One crank in a robot's claw has no servo of its own; it is driven through teeth and needs a fixed journal to turn on. Please design that journal.

It stands on the claw's flat base, over a 3.05 mm hole, and is clamped by an M3 screw through a washer 7 mm across, tightened to 0.5 N m. The crank is 2 mm thick, of hard aluminium, with a 6 mm reamed bore. Its underside must run 4.2 mm above the base, and the washer keeps it from coming off, so it must stay free when the screw is tight.

With the servo stalled, the crank pushes sideways with about 180 N. It turns back and forth through 63°, slowly and without oil. The gear mesh depends on this part, so play should be small. Quantity: 300 a year.

A stepped bush does both jobs: the foot sets the crank's height, and the journal carries it. I turn it from C360 brass bar, which cuts cleanly and runs dry against aluminium at this slow swing. At 180 N the pressure is 180/(5.94 x 2) = 15 MPa, and only while the servo stalls.

The foot is 9 mm across and 4.2 mm high. The journal is 5.94 mm, so the crank has 0.06 mm of play. It stands 2.2 mm above the foot, 0.2 more than the crank's thickness: the washer clamps the brass and leaves the crank free. A 0.3 mm chamfer helps the crank on.

The screw pulls with roughly 0.5/(0.2 x 0.003) = 830 N. Friction of 0.2 holds about 170 N of that sideways, slightly less than the worst push, so the bore is kept to 3.1 mm. If the bush slips, the screw stops it almost at once.

The part in CadQuery (millimetres):

```python
"""Idler bush."""

import cadquery as cq

SHEET = 2
LEAD_IN = 0.3  # chamfer at the top of the journal
END_PLAY = 0.2  # keeps the crank free to turn
FINGER_PLATES = 3
SPACER_L = (FINGER_PLATES - 1) * SHEET
CRANK_Z = SPACER_L + END_PLAY
IDLER_BORE, IDLER_PLAY, BUSH_BORE, BUSH_FOOT_D = 6, 0.06, 3.1, 9

bush = (
    cq.Workplane("XY")
    .circle(BUSH_FOOT_D / 2)
    .extrude(CRANK_Z)
    .faces(">Z")
    .workplane()
    .circle((IDLER_BORE - IDLER_PLAY) / 2)
    .extrude(SHEET + END_PLAY)  # the crank runs on this step
    .faces(">Z")
    .edges()
    .chamfer(LEAD_IN)
    .faces(">Z")
    .workplane()
    .hole(BUSH_BORE)
)

result = bush
```
